- What it closes: open oil channels in the flat underside of an iron valve block, against a flat iron seat.
- Datum: the middle of the underside, x along its length, y to the rear.
- Block: 154 x 98 mm, corners bevelled by 1.5. The seat is larger.
- Channels and drillings that open in the face: up to 6 mm wide.
- One passage must stay open, at (-11, 0): 4.5 mm in the block, 5 mm in the seat.
- M6 screws pass at (-28, -38), (55, -32), (-32, 27) and (55, 34).
- Mineral oil at 14 bar, warm.
- When tightened, the faces stand 0.7 mm apart.
- 60 needed each year.

With channels milled in the block's face, one plain sheet can roof them all. Nitrile rubber stands warm mineral oil and fills the marks of the cutter.

The sheet is 0.8 mm thick and is squeezed to 0.7, or 12%. The iron seat backs it right across each 6 mm channel, so 14 bar presses it flat and can't burst it.

It measures 152 x 96 mm, 1 mm inside the block's edge all round, so that no rubber shows or gets pinched; its corners are rounded to 2 mm.

Only five holes are cut: four of 6.6 mm for the screws, and one of 4 mm for the open passage. The screws' uneven pattern lets the holes line up in one position only. Laser cutting needs no die.

CAD program (build123d, mm):

```python
"""Valve gasket."""

import math
from build123d import *

ADD = Mode.ADD
CUT = Mode.SUBTRACT
RIGHT = (1, 0, 0)
BACK = (0, 1, 0)
UP = (0, 0, 1)
DOWN = (0, 0, -1)
STANDING = (Align.CENTER, Align.CENTER, Align.MIN)
CLEARANCE = {3: 3.4, 4: 4.5, 5: 5.5, 6: 6.6, 8: 9, 10: 11, 12: 13.5}


def seat(point, way):
    """A place whose z points along way: a screw's head lies on that side, its hole on the other."""
    return Plane(point, x_dir=BACK if way[0] else RIGHT, z_dir=way).location


def corners_of(us, vs, r=0):
    return [(us[0], vs[0], r), (us[1], vs[0], r), (us[1], vs[1], r), (us[0], vs[1], r)]


def both(half, middle=0):
    return (middle - half, middle + half)


VALVE_HALF = 77
VALVE_SIDE = 49
VALVE_SEAT, VALVE_GASKET, VALVE_GAP = 16, 0.8, 0.7
VALVE_SCREWS = [seat((x, y, -VALVE_SEAT), DOWN) for x, y in ((-28, -38), (55, -32), (-32, 27), (55, 34))]
THROW_OUT_X = -11
THROW_OUT_PORT = seat((THROW_OUT_X, 0, -VALVE_SEAT), DOWN) * Rot(0, 0, 90)


def across(axis, at):
    """The sketch plane across an axis. Its two coordinates are, across x: y, z; across y: x, z; across z: x, y."""
    return {"x": Plane.YZ.offset(at), "y": Plane.XZ.offset(-at), "z": Plane.XY.offset(at)}[axis]


def outline(plane, corners):
    """A closed outline through corners (u, v) or (u, v, radius)."""
    with BuildSketch(plane) as sketch:
        Polygon(*[c[:2] for c in corners], align=None)
        for u, v, radius in (c for c in corners if len(c) == 3 and c[2]):
            fillet(sketch.vertices().sort_by_distance((u, v, 0))[0], radius)
    return sketch.sketch


def prism(axis, corners, span, mode=ADD, draft=0):
    """From the first of span to the second, narrowing on the way by the draft."""
    way = Vector({"x": RIGHT, "y": BACK, "z": UP}[axis]) * math.copysign(1, span[1] - span[0])
    face = outline(across(axis, span[0]), corners).face()
    extrude(face if face.normal_at().dot(way) > 0 else -face, abs(span[1] - span[0]), taper=draft, mode=mode)


def block(xs, ys, zs, mode=ADD, r=0, axis="z", draft=0):
    """A block between limits, with its edges along axis rounded to r."""
    us, vs, span = {"x": (ys, zs, xs), "y": (xs, zs, ys), "z": (xs, ys, zs)}[axis]
    prism(axis, corners_of(sorted(us), sorted(vs), r), span, mode, draft)


def rounds(d, zs, places=(Location(),), mode=ADD):
    """A cylinder along the z of each place."""
    with Locations(*[p * Pos(0, 0, min(zs)) for p in places]):
        Cylinder(d / 2, abs(zs[1] - zs[0]), align=STANDING, mode=mode)


def bore(d, zs, places=(Location(),)):
    rounds(d, zs, places, CUT)


def holes(places, d, depth):
    """Holes that start at screws' seats."""
    bore(d, (-depth, 0), places)


with BuildPart() as gasket:
    block(both(VALVE_HALF - 1), both(VALVE_SIDE - 1), (-VALVE_GAP, VALVE_GASKET - VALVE_GAP), r=2)
    holes(VALVE_SCREWS, CLEARANCE[6], VALVE_SEAT + VALVE_GASKET)
    holes([THROW_OUT_PORT], 4, VALVE_SEAT + VALVE_GASKET)

result = gasket.part
```
